- Soft face of a robot arm's end stop. Two such pads meet end to end along x and together take 2.4 kJ, at an estimated 160 kN. They are replaced afterwards.
- Datum: centre of the stop's seat, z upward.
- It sits over a steel core. The core's foot is 59.9 × 43.9 and 12 high, with corners of 11. Its post is 20 along x, 40 across and 36 high, with corners of 6 and a 1 mm fillet at the foot.
- Two M12 screws at x = ±15 hold the core. Their 18 mm heads go in after the pad is on. They sit in 20 mm counterbores in the core, which cut 5 mm into the post on either side and end at z = 2.
- 4 mm pins enter the foot's long sides at x = 0, z = 6, and stand out 3.
- The seat is a round boss of 80. The passing arm's face is at least 48 above it.
- Grease and foundry dust.
- Needed: 900 a year.

The pad has to crush a long way without shattering, so it is PA6, with its long side along the blow. At 68 × 52 with 15 mm corners it stays inside the 80 mm circle. That puts nearly 24 mm in front of the post, or 48 in a meeting pair, on either side of the screw holes. On the centre line the hole leaves 9 mm in each pad.

Sections this thick would sink and form voids in a mould, so I mill the pads from bar. At 40 high they pass under the other arm with 8 mm to spare.

Two pockets from below fit the foot and post with 0.2 mm of play all round. The foot's pocket is 2 mm deeper than the foot, to clear the fillet. Two 20 mm holes let the screw heads through to the steel, so no screw bears on plastic that would creep. The pins pass through 4.2 mm holes in the skirt and only keep the pad on.

The model, in build123d:

```python
"""Buffer pad."""

from collections import namedtuple
from functools import cache
from build123d import *

COUNTERBORE = {4: 8, 5: 10, 6: 11, 8: 15, 10: 18, 12: 20, 16: 26}
PILOT_PLAY = 0.06  # comes off every spigot
WAYS = {"+X": (1, 0, 0), "-X": (-1, 0, 0), "+Y": (0, 1, 0), "-Y": (0, -1, 0), "+Z": (0, 0, 1), "-Z": (0, 0, -1)}


def facing(way, x=0, y=0, z=0):
    """The plane of a face that looks that way."""
    return Plane((x, y, z), (0, 1, 0) if "X" in way else (1, 0, 0), WAYS[way])


Holes = namedtuple("Holes", "plane points d depth tap tap_depth through bore bore_depth ream", defaults=(0, 0, False, 0, 0, False))


def drilled(plane, points, d, depth):
    return Holes(plane, points, d, depth, through=True)


def reamed(plane, points, d, depth, through=False):
    return Holes(plane, points, d, depth, through=through, ream=True)


CLOCKING_PIN = 6
DOWELS = {20: (60, 30), 8: (24, 12), CLOCKING_PIN: (16, 8), 4: (10, 7)}  # length, and how deep it is pressed
BUFFER, BUFFER_CORNER, BUFFER_SCREWS = (68, 52, 40), 15, [(-15, 0), (15, 0)]
BUFFER_PAD, BUFFER_FOOT, BUFFER_POST = 4, 12, (20, 40, 36, 6)  # the pad's skirt; the core's foot, and its post with the corner


def outline(points, plane=Plane.XY):
    """A polygon as a face; a third number rounds that corner."""
    face = Face(Wire.make_polygon([p[:2] for p in points]))
    for x, y, *radius in points:
        if radius:
            face = face.fillet_2d(radius[0], [face.vertices().sort_by_distance((x, y, 0))[0]])
    return plane.location * face


def box_outline(x0, x1, y0, y1, r=0):
    return [(x, y, r) if r else (x, y) for x, y in ((x0, y0), (x1, y0), (x1, y1), (x0, y1))]


def buffer_outline(inset):
    with BuildSketch() as plan:
        RectangleRounded(BUFFER[0] - 2 * inset, BUFFER[1] - 2 * inset, BUFFER_CORNER - inset)
    return plan.face()


def hole_section(h):
    """Half a hole in (r, z), from just above its face; blind ones end in the drill's point."""
    steps = [(h.bore, h.bore_depth)] * bool(h.bore) + [(h.tap, h.tap_depth + h.through)] * bool(h.tap)
    if not (h.tap and h.through):
        steps.append((h.d, h.depth + h.through))
    points, z = [(0, 0.5)], 0.5
    for d, depth in steps:
        points += [(d / 2, z), (d / 2, -depth)]
        z = -depth - (0.3 * (d - h.tap) if h.tap and d == h.bore else 0)
    return points + [(0, z if h.through else z - 0.3 * h.d)]


def drill(holes):
    for h in holes.values() if isinstance(holes, dict) else holes:
        bit = Solid.revolve(outline(hole_section(h), Plane.XZ), 360, Axis.Z)
        with Locations(*spots(h)):
            add(bit, mode=Mode.SUBTRACT)


def spots(h, sunk=0):
    return [h.plane.location * Pos(x, y, -sunk) for x, y in h.points]


BUFFER_STEM, POST_FILLET, PAD_PLAY, PAD_PIN_Z = BUFFER_PAD + PILOT_PLAY, 1, 0.2, BUFFER_FOOT / 2
PAD_POCKETS = (BUFFER_FOOT + 2 * POST_FILLET, BUFFER_POST[2] + 0.5)  # their depths
PAD_HOLES = [drilled(facing("-Z"), BUFFER_SCREWS, COUNTERBORE[12], BUFFER[2])]
PAD_PIN_SEATS = [reamed(facing(way, 0, side * (BUFFER[1] / 2 - BUFFER_STEM), PAD_PIN_Z), [(0, 0)], 4, DOWELS[4][1] + 1) for way, side in (("+Y", 1), ("-Y", -1))]
PAD_PIN_HOLES = [drilled(h.plane.offset(BUFFER_STEM), h.points, 4.2, BUFFER_PAD) for h in PAD_PIN_SEATS]


def post_outline(play=0):
    length, width, _, corner = BUFFER_POST
    return outline(box_outline(-length / 2 - play, length / 2 + play, -width / 2 - play, width / 2 + play, corner + play))


@cache
def make_buffer_pad():
    """Two pins keep it on the core; no screw bears on it."""
    with BuildPart() as pad:
        extrude(buffer_outline(0), BUFFER[2], (0, 0, 1))
        extrude(buffer_outline(BUFFER_STEM - PAD_PLAY), PAD_POCKETS[0], (0, 0, 1), mode=Mode.SUBTRACT)
        extrude(post_outline(PAD_PLAY), PAD_POCKETS[1], (0, 0, 1), mode=Mode.SUBTRACT)
        drill(PAD_HOLES + PAD_PIN_HOLES)
    return pad.part


result = make_buffer_pad()
```
